We need 60,000 gears a year that turn a toy motor's drive through a right angle, at 3.4 to 1, and pass it on to a spur wheel. The gear runs loose on a 2 mm steel shaft between ribs at 0.55 and 9.0 mm, measured outward from the middle of the box. The acetal motor pinion has ten teeth, module 0.5, shifted out by 0.3; its axis crosses the shaft's at 7.7 mm, and its teeth lie 6.2 to 10.5 mm from the shaft. The spur wheel has 36 teeth of module 0.5, shifted in by 0.3, at 11.5 mm between centres and lies at 6.0 to 8.5, with a 3.9 mm hub further in. A fixed pad can back the gear's rim at 2.9 mm. It turns at 2,200 rpm with up to 8 mN m, greased.

A crown gear turns the corner with an ordinary spur pinion, which needs no exact setting along the motor's shaft. I mould it in nylon, to run against the acetal pinion.

The ratio asks for 34 teeth. Their flanks lean more the further out they lie: from about 16 degrees at a radius of 8.3 mm to 31 degrees at 9.3 mm. Inside a radius of 8.0 mm the pinion has no flank to roll on, and further out the thrust grows, so the teeth are only 1 mm wide.

The disc behind them is 18.8 mm across and just clears the spur wheel's hub. Its back lies at 3.0 mm, 0.1 mm from the pad, which catches the rim when the pinion pushes it away.

On the front stands a ten-tooth pinion, 4.4 mm long, that covers the spur wheel's full width. A 2.2 mm bore and 0.15 mm of end play on each side let the gear turn freely.

CAD program (CadQuery, mm):

```python
"""Crown gear."""

import math
import cadquery as cq

P = 8
GAP = 0.1  # the box's clearance on each side, and by how much the disc reaches past the teeth
BOX_WIDE = 5 * P - 2 * GAP
MODULE, PRESSURE, SHIFT, BACKLASH = 0.5, 20, 0.3, 0.08
PINION_TEETH = 10
CROWN_TEETH = 34
CROWN_RATIO = CROWN_TEETH / PINION_TEETH
SHAFT = 2
RUN_PLAY = 0.2
END_PLAY = 0.15
GEAR_HUB = 3.8
SEAM_RIB = 1.1
THRUST_X = SEAM_RIB / 2 + END_PLAY  # where the gears' hubs end, beside the rib in the middle of the box
CROWN_BACK, CROWN_INNER, CROWN_OUTER, CROWN_TIP, CROWN_ROOT = 3.0, 8.3, 9.3, 2.15, 3.25  # tip and root: from the motor's axis
OUTPUT_WHEEL = (9.0, 11.8)
MOTOR_X = 7.7


def polar(r, angle):
    return r * math.cos(math.radians(angle)), r * math.sin(math.radians(angle))


def turned(*points):
    """A solid of revolution about Z from (radius, height) corners."""
    return cq.Workplane("XZ").polyline(points).close().revolve(360, (0, 0, 0), (0, 1, 0))


def involute(angle):
    return math.tan(angle) - angle


def half_tooth(teeth, shift, r):
    """Half the angle, in radians, that a tooth takes at the radius r."""
    pitch_r, pressure = MODULE * teeth / 2, math.radians(PRESSURE)
    thick = MODULE * (math.pi / 2 + 2 * shift * math.tan(pressure)) - BACKLASH / 2
    return thick / 2 / pitch_r + involute(pressure) - involute(math.acos(min(pitch_r * math.cos(pressure) / r, 1)))


def gear(teeth, z):
    """Involute teeth, the first on +X. Pinions are shifted outward and wheels inward."""
    shift = SHIFT if teeth == PINION_TEETH else -SHIFT
    pitch_r = MODULE * teeth / 2
    root, tip = pitch_r + MODULE * (shift - 1.25), pitch_r + MODULE * (shift + 0.9)
    start = max(pitch_r * math.cos(math.radians(PRESSURE)), root + 0.2)
    radii = (root, start, (start + tip) / 2, tip)
    outline = cq.Workplane("XY", origin=(0, 0, z))
    for k in range(teeth):
        rising, falling = [
            [polar(r, 360 * k / teeth + side * math.degrees(half_tooth(teeth, shift, r))) for r in radii]
            for side in (-1, 1)
        ]
        outline = outline.lineTo(*rising[0]) if k else outline.moveTo(*rising[0])
        outline = (
            outline.lineTo(*rising[1])
            .threePointArc(rising[2], rising[3])
            .lineTo(*falling[3])
            .threePointArc(falling[2], falling[1])
            .lineTo(*falling[0])
        )
    return outline.close()


def crown_tooth(r):
    """A crown tooth's section at the radius r: the rack that meshes with the pinion where both move equally fast."""
    rolling = r / CROWN_RATIO
    lean = math.tan(math.acos(MODULE * PINION_TEETH / 2 * math.cos(math.radians(PRESSURE)) / rolling))
    half = math.pi * r / CROWN_TEETH - rolling * half_tooth(PINION_TEETH, SHIFT, rolling) - BACKLASH / 2
    return [
        (s * (half + (depth - rolling) * lean), MOTOR_X - depth)
        for s, depth in ((-1, CROWN_ROOT), (1, CROWN_ROOT), (1, CROWN_TIP), (-1, CROWN_TIP))
    ]


def make_crown_gear():
    """Z runs outward from the middle of the box."""
    face = MOTOR_X - CROWN_ROOT
    crown = turned(
        (0, THRUST_X),
        (GEAR_HUB / 2, THRUST_X),
        (GEAR_HUB / 2, CROWN_BACK),
        (CROWN_OUTER + GAP, CROWN_BACK),
        (CROWN_OUTER + GAP, face),
        (0, face),
    )
    tooth = (
        cq.Workplane("YZ", origin=(CROWN_INNER, 0, 0))
        .polyline(crown_tooth(CROWN_INNER))
        .close()
        .workplane(offset=CROWN_OUTER - CROWN_INNER)
        .polyline(crown_tooth(CROWN_OUTER))
        .close()
        .loft(ruled=True)
        .val()
    )
    teeth = cq.Workplane("XY").polarArray(0, 0, 360, CROWN_TEETH).eachpoint(lambda loc: tooth.moved(loc))
    pinion = gear(PINION_TEETH, face).extrude(OUTPUT_WHEEL[0] - END_PLAY - face)
    bore = cq.Workplane("XY").cylinder(BOX_WIDE, (SHAFT + RUN_PLAY) / 2)
    return crown.union(teeth).union(pinion).cut(bore)


result = make_crown_gear()
```
